Both battery inlets sit at the tail of our drone, and people will push and pull on them every flight, with up to 100 N. Design the part that holds them. Datum: the bay's floor, midway between two standoffs that are 6 mm across, 25 mm tall and 64 mm apart. A plate closes the bay on top. The inlets are keyed housings, 26 mm wide, 13 high and 30 long, with both corners of one narrow side cut by 3 mm; on both inlets that side faces the drone's left. A link between them fixes their centres 28 mm apart, and they sit 16 mm above the floor. They're soldered together first and then go in from the front. A radio antenna's hub, 18 mm wide and 6 high, lies on the floor in the middle and must not lift. The body ends 7 mm behind the standoffs. Sixty a year.

A single slab across the tail does all of it: 74 mm wide, 12 mm thick and 24.6 mm tall, so it slips under the top plate. It slides down over both standoffs through 6.4 mm bores with a lead-in below.

The two openings copy the plugs' keyed outline with 0.2 mm a side, which stops an inlet from going in turned over. Their front edges are chamfered, as the soldered pair enters from there. The plugs are set in epoxy. Round a perimeter of about 74 mm and over 12 mm of depth, 100 N is only about 0.1 MPa.

Space across is tight: 1.6 mm of wall remains between the openings, and as much between each opening and its standoff. The plates and standoffs back those walls up.

A notch of 18.4 by 6.2 mm in the lower edge traps the antenna's hub on the floor. PA12 insulates, and sintering needs no mould for the keyed shapes.

The part in FreeCAD (millimetres):

```python
"""Tail holder. Slides over the tail standoffs; it carries the pack inlets and traps the dipole."""

import FreeCAD as App
import Part
from FreeCAD import Vector

PRINT_PLAY = 0.4
LEAD_IN = 0.5
BOTTOM_Z, PLATE_T, BAY = 19, 3, 25
BAY_Z = BOTTOM_Z + PLATE_T
HOLDER_H = BAY - PRINT_PLAY  # printed holders stay short of the standoffs
TAIL_HALF = 37
TAIL_POST = (32, 217)
POST_D = 6
HUB = (18, 14, 6)
PLUG_W = 26
PLUG_T = 13
INLET_X = 14
INLET_Z = 38
TAIL_T = 12


def both_sides(points):
    """Points of the left half, followed by their twins on the right."""
    return [*points, *[(-p[0], *p[1:]) for p in reversed(points)]]


def plug_section(more=0):
    """The keyed section of a main plug's housing."""
    w, t = PLUG_W / 2 + more, PLUG_T / 2 + more
    corners = [(-w, -t), (w - 3, -t), (w, 3 - t), (w, t - 3), (w - 3, t), (-w, t), (-w, -t)]
    return Part.Face(Part.makePolygon([Vector(x, 0, z) for x, z in corners]))


def rounded_slot(x, z, width, height, radius):
    """A slot through the holder, centred on (x, z), with rounded corners."""
    slot = Part.makeBox(width, TAIL_T, height, Vector(x - width / 2, -TAIL_T / 2, z - height / 2))
    return slot.makeFillet(radius, [e for e in slot.Edges if e.BoundBox.YLength > TAIL_T / 2])


def post_bore():
    """The bore of a holder that slides over a standoff, with a lead-in below."""
    r = (POST_D + PRINT_PLAY) / 2
    bore = Part.makeCylinder(r, HOLDER_H)
    return bore.fuse(Part.makeCone(r + LEAD_IN, r, LEAD_IN))


holder = Part.makeBox(2 * TAIL_HALF, TAIL_T, HOLDER_H, Vector(-TAIL_HALF, -TAIL_T / 2, 0))

hub_w, hub_h = HUB[0] + PRINT_PLAY, 2 * HUB[2] + PRINT_PLAY
openings = [Part.makeBox(hub_w, TAIL_T, hub_h, Vector(-hub_w / 2, -TAIL_T / 2, -hub_h / 2))]
for x, z in both_sides([(INLET_X, INLET_Z - BAY_Z)]):
    section = plug_section(PRINT_PLAY / 2).translated(Vector(x, -TAIL_T / 2, z))
    openings.append(section.extrude(Vector(0, TAIL_T, 0)))
for x, z in both_sides([(19, 4.5)]):
    openings.append(rounded_slot(x, z, 14, 5, 2))
holder = holder.cut(openings)

front = min(holder.Faces, key=lambda f: f.CenterOfMass.y)
inner_wires = [w for w in front.Wires if not w.isSame(front.OuterWire)]
holder = holder.makeChamfer(LEAD_IN, [edge for wire in inner_wires for edge in wire.Edges])

for x, y in both_sides([(TAIL_POST[0], 0)]):
    holder = holder.cut(post_bore().translated(Vector(x, y, 0)))

result = holder
Part.show(result)
```
